- Insulates and carries the inner parts of a metal cable socket, 30 V.
- Datum: front face, axis; angles clockwise from the latch, seen from the front.
- Shell bore: ⌀12.9, ⌀13.2 at 17 mm, then ⌀14.1. Lug at 0°: 4.3 wide, from 2.8 up, 3.7 deep.
- Pins: ⌀1.6 on ⌀8.2, at 81° (first), 147°, 213°, 279°.
- Contacts, pressed in from behind: 3.3 wide, 1.3 inside to 1.05 outside the pin's axis; channels start at 7.55 (first) and 8.55, with barbs to 1.4 outside on their first 2.8; cups end at 30 and 31.
- Screen tag, 38°: shank 2.2 × 0.4, 5 out, 22 to 25; 1.1 wide finger touches the bore at 14.
- Latch: 2.7 wide; ⌀1.5 trunnions, 4.3 long, 3 back, 5.1 up, pushed rearward in mating; underside rises from 3.74 up at 20 to 6.2 up at 24.4; swings down 8°.
- Leaf spring: 2.8 wide, 1.2 below the axis, 4.6 to 22.7; tang 2 × 0.4.
- Cable chuck: presses forward at 26; ⌀14.1 sleeve, 4.4 gap at 0°; mustn't turn.
- 200,000 yearly.

The piece has to insulate, hold pressed-in metal and keep its shape under the chuck's push. PA6-GF30 does this, moulded along the axis with core pins for the contacts and a slide for the latch channel.

A collar meets the shell's step at 17 mm and takes the chuck's thrust. The outside has 0.7° draft and 0.1 mm of play at the back of nose and collar.

Each pin enters a chamfered 2.1 mm mouth that narrows to 1.8 mm, so it is centred before it meets metal. The contacts' rooms have a straight 3 mm seat for the barbs and a step in front as a stop. Neighbouring contacts stay 0.97 mm apart. Behind the body, 1 mm walls, which the contacts' rooms thin to 0.65 mm at the narrowest, run as far as the cups, to keep solder and strands apart.

Shoulders at 3.9 mm back the trunnions. A sloping ledge stops the latch at 8°. A tab 4.2 mm wide enters the chuck's gap and keeps it from turning.

The model, in FreeCAD:

```python
"""Insert."""

import FreeCAD as App
import Part
from FreeCAD import Vector
from math import cos, radians, sin, sqrt, tan

DRAFT = 0.55  # of cores and hidden walls
TAPER = tan(radians(DRAFT))
SOCKET_R, SOCKET_STEP, SOCKETS = 4.1, 66, 4
SOCKET_ANGLES = [180 + SOCKET_STEP * (i - (SOCKETS - 1) / 2) for i in range(SOCKETS)]
MOUTH_D, MOUTH_CHAMFER = 2.1, 0.2
THROAT_D, THROAT_ANGLE = 1.8, 20  # the mouth narrows to centre a pin of 1.6
LEAD = 1  # socket 1 makes first and breaks last
BODY_R = 9.6
BORE_R = 6.45
STEP_Y, STEP_R = 17, 7.05  # seat of the insert's collar
PIVOT_Y = 3
PIVOT_Z = 5.1
SWING = 8
TRUNNION_R = 0.75
HEEL_Y, TAIL_END, TAIL_Z, TAIL_T = 20, 24.4, 7, 0.8  # the tail stops it both ways, and its slope rides up on the insert
LEAF_T = 0.4
LEAF_R = 1.6
LEAF_Y = 6.6
LEAF_FOOT = 16.1
LEAF_ANGLE = 4
TANG_W, TANG_L = 2, 2.5  # the foot's barbed end is pressed into the insert
PLAY, INSERT_DRAFT = 0.1, 0.7  # in the shell, on the radius at the back of nose and collar
INSERT_END, FACE_T = 26, 1.1
NOTCH_W, NOTCH_Z = 4.6, 2.6
NOTCH_END = PIVOT_Y + TRUNNION_R + 0.15  # its shoulders back the trunnions
POCKET_W, POCKET_Z, POCKET_DRAFT = 3, -1.2, 1  # for the spring
POCKET_Y, POCKET_END = LEAF_Y - LEAF_R - LEAF_T - TANG_L - 0.2, LEAF_Y + LEAF_FOOT
HEEL_Z = POCKET_Z + 2 * (LEAF_R + LEAF_T) + (HEEL_Y - LEAF_Y) * tan(radians(LEAF_ANGLE))
TAIL_PLAY = 0.6  # the tail never rubs
SEAT_L, PRESS, BITE = 3, 0.06, 0.2  # where stampings are gripped, and how deep their barbs go
FENCE_T, FENCE_FROM, FENCE_TO = 1, 1.8, 5.6  # walls between the solder cups, as long as these
TAB_W, TAB_H = 4.2, 2  # keys the chuck
GATE_FLAT = 0.45  # under the collar: it sinks the gate, so that a vestige of 0.5 clears the bore
STRIP_T, STRIP_R, CONTACT_W = 0.3, 0.6, 3.3
CONTACT_Y, FLOOR_Z, WALL_Z = 1.3, -1.3, 1.05
BEAM_L = 5
BEAM_ROOT = 0.5
LIP_L = 0.75
CUP_L = 4
ROOM_Z = WALL_Z + 0.15
BARB_Z = ROOM_Z + BITE
CHANNEL_Y = LIP_L + BEAM_L + BEAM_ROOT
TAG_ANGLE = 38
TAG_Z = 5
TAG_T = 0.4
TAG_W = 2.2
SHANK_Y = 22
FINGER_W = 1.1
FINGER_Y = 21.5
FINGER_L = 7.5
FINGER_TIP = 1.6
CHUCK_R = 7.05
CHUCK_WALL = 1

ORIGIN, AXIS = Vector(0, 0, 0), Vector(0, 1, 0)


def across(y, z=0):
    """The placement square to the axis at y, centred at height z; its normal points to the mating face."""
    return App.Placement(Vector(0, y, z), App.Rotation(Vector(1, 0, 0), 90))


def level(y, z):
    """The horizontal placement at height z, centred at y."""
    return App.Placement(Vector(0, y, z), App.Rotation())


def bore_r(y):
    """Radius of the shell's bore at y, in the nose."""
    return BORE_R + y * TAPER


def seat_r(y):
    """Radius of the shell's bore at y, behind the step."""
    return STEP_R + (y - STEP_Y) * TAPER


def swung(y, z, angle):
    """Where a point of the latch lies when the button is pressed through angle."""
    a, dy, dz = radians(angle), y - PIVOT_Y, z - PIVOT_Z
    return PIVOT_Y + dy * cos(a) + dz * sin(a), PIVOT_Z - dy * sin(a) + dz * cos(a)


def side_face(points, x=0):
    """The face with the corners (y, z), square to X at x."""
    corners = [Vector(x, y, z) for y, z in points]
    return Part.Face(Part.makePolygon(corners + corners[:1]))


def side_prism(points, half_w):
    """A prism along X with the corners (y, z), half_w to each side."""
    return side_face(points, -half_w).extrude(Vector(2 * half_w, 0, 0))


def drafted(base, width, height, length, draft=0, corner_r=0):
    """A block centred on the placement base, whose sides lean in by draft; corner_r rounds its two lower edges."""
    ends = []
    for z, lean in ((0, 0), (length, abs(length) * tan(radians(draft)))):
        x, y = width / 2 - lean, height / 2 - lean
        if corner_r:
            r = corner_r - lean
            s = r * (1 - cos(radians(45)))
            right, top_right = Vector(x, r - y, z), Vector(x, y, z)
            left, top_left = Vector(-x, r - y, z), Vector(-x, y, z)
            low_left, low_right = Vector(r - x, -y, z), Vector(x - r, -y, z)
            curves = [
                Part.LineSegment(right, top_right),
                Part.LineSegment(top_right, top_left),
                Part.LineSegment(top_left, left),
                Part.Arc(left, Vector(s - x, s - y, z), low_left),
                Part.LineSegment(low_left, low_right),
                Part.Arc(low_right, Vector(x - s, s - y, z), right),
            ]
            ends.append(Part.Wire([curve.toShape() for curve in curves]))
        else:
            corners = [Vector(-x, -y, z), Vector(x, -y, z), Vector(x, y, z), Vector(-x, y, z)]
            ends.append(Part.makePolygon(corners + corners[:1]))
    block = Part.makeLoft(ends, True, True)
    block.Placement = base
    return block


def contact_room():
    """The room for one contact. It grips at a straight seat, whose floor steps up in front as a stop, and whose roof steps up behind to pass the barbs."""
    seat_y = CONTACT_Y + CHANNEL_Y
    parts = []
    for y, length, draft, rise, roof in ((seat_y, seat_y - FACE_T, DRAFT, STRIP_T, ROOM_Z), (seat_y, -SEAT_L, 0, 0, ROOM_Z),
                                         (seat_y + SEAT_L, seat_y + SEAT_L - INSERT_END - CUP_L - LEAD, -DRAFT, 0, BARB_Z + PRESS)):
        parts.append(drafted(across(y, (FLOOR_Z + rise + roof) / 2), CONTACT_W - PRESS, roof - FLOOR_Z - rise - PRESS,
                             length, draft, STRIP_R + STRIP_T - (PRESS + rise) / 2))
    return parts[0].fuse(parts[1]).fuse(parts[2])


def insert_rooms():
    """All that is open to the back: the contacts' rooms, the slot for the spring's tang, and the T-slot of the ground tag."""
    tang_w = TANG_W - PRESS
    rooms = Part.makeBox(tang_w, INSERT_END - POCKET_END, LEAF_T, Vector(-tang_w / 2, POCKET_END, POCKET_Z))
    room = contact_room()
    for i, angle in enumerate(SOCKET_ANGLES):
        # all but the first are set back
        rooms = rooms.fuse(room.translated(Vector(0, LEAD if i else 0, SOCKET_R)).rotated(ORIGIN, AXIS, angle))
    for y, width, height, draft in ((SHANK_Y, TAG_W - PRESS, TAG_T, 0), (FINGER_Y - FINGER_L - FINGER_TIP - 0.5, FINGER_W + 0.1, STEP_R + 0.2 - TAG_Z, -DRAFT)):
        slot = drafted(across(y, TAG_Z + height / 2), width, height, y - INSERT_END, draft)
        rooms = rooms.fuse(slot.rotated(ORIGIN, AXIS, TAG_ANGLE))
    return rooms


def latch_channel():
    """The notch for lug and trunnions, the spring's pocket, and the sloping ledge that ends the stroke."""
    heel, tail = swung(HEEL_Y, HEEL_Z, SWING), swung(TAIL_END, TAIL_Z - TAIL_T, SWING)
    ledge = [(y, heel[1] + (y - heel[0]) * (tail[1] - heel[1]) / (tail[0] - heel[0])) for y in (POCKET_END, TAIL_END + TAIL_PLAY)]
    pocket_l = TAIL_END + TAIL_PLAY - 0.1 - POCKET_Y
    pocket = drafted(level(POCKET_Y + pocket_l / 2, POCKET_Z), POCKET_W, pocket_l, BODY_R - POCKET_Z, -POCKET_DRAFT)
    below = side_prism([(POCKET_END, POCKET_Z), (INSERT_END, POCKET_Z), *reversed(ledge)], POCKET_W)
    notch = drafted(level((NOTCH_END - 1) / 2, NOTCH_Z), NOTCH_W, NOTCH_END + 1, BODY_R - NOTCH_Z, -DRAFT)
    return pocket.cut(below).fuse(notch)


nose_r, collar_r, taper = bore_r(STEP_Y) - PLAY, seat_r(INSERT_END) - PLAY, tan(radians(INSERT_DRAFT))
face_r = nose_r - STEP_Y * taper
# the nose's seam runs along the latch channel, the collar's along the gate's flat
nose = side_face([(0, 0), (0, face_r - 0.1), (0.1, face_r), (STEP_Y, nose_r), (STEP_Y, 0)]).revolve(ORIGIN, AXIS, 360)
collar = side_face([(STEP_Y, 0), (STEP_Y, (INSERT_END - STEP_Y) * taper - collar_r),
                    (INSERT_END, -collar_r), (INSERT_END, 0)]).revolve(ORIGIN, AXIS, 360)
body = nose.fuse(collar)

# flat for the gate, whose draft runs it out on the nose
body = body.cut(side_prism(
    [(0, -BODY_R), (INSERT_END, -BODY_R), *[(y, GATE_FLAT - collar_r + (INSERT_END - y) * TAPER) for y in (INSERT_END, 0)]],
    BODY_R,
))

# walls between the solder cups, and the tab that keys the chuck
fence = drafted(across(INSERT_END, (FENCE_FROM + FENCE_TO) / 2), FENCE_T, FENCE_TO - FENCE_FROM, -CUP_L - LEAD, DRAFT)
for angle in SOCKET_ANGLES[:-1]:
    body = body.fuse(fence.rotated(ORIGIN, AXIS, angle + SOCKET_STEP / 2))
tab_ends = []
for y, lean in ((INSERT_END, 0), (INSERT_END + TAB_H, TAB_H * TAPER)):
    outer_r, inner_r, x = CHUCK_R - 0.1 - lean, CHUCK_R - CHUCK_WALL - 0.2 + lean, TAB_W / 2 - lean
    outer_z, inner_z = sqrt(outer_r**2 - x**2), sqrt(inner_r**2 - x**2)
    curves = [
        Part.Arc(Vector(-x, y, outer_z), Vector(0, y, outer_r), Vector(x, y, outer_z)),
        Part.LineSegment(Vector(x, y, outer_z), Vector(x, y, inner_z)),
        Part.Arc(Vector(x, y, inner_z), Vector(0, y, inner_r), Vector(-x, y, inner_z)),
        Part.LineSegment(Vector(-x, y, inner_z), Vector(-x, y, outer_z)),
    ]
    tab_ends.append(Part.Wire([curve.toShape() for curve in curves]))
body = body.fuse(Part.makeLoft(tab_ends, True, True))

body = body.cut(insert_rooms()).cut(latch_channel())

sockets = [(SOCKET_R * sin(radians(angle)), SOCKET_R * cos(radians(angle))) for angle in SOCKET_ANGLES]
mouth_r = MOUTH_D / 2
chamfer_r = mouth_r + MOUTH_CHAMFER
for x, z in sockets:
    centre = Vector(x, 0, z)
    body = body.cut(Part.makeCylinder(THROAT_D / 2, FACE_T + LEAD, centre, AXIS))
    body = body.cut(Part.makeCone(mouth_r, 0, mouth_r / tan(radians(THROAT_ANGLE / 2)), centre, AXIS))
    body = body.cut(Part.makeCone(chamfer_r, 0, chamfer_r, centre, AXIS))

result = body.removeSplitter()
Part.show(result)
```
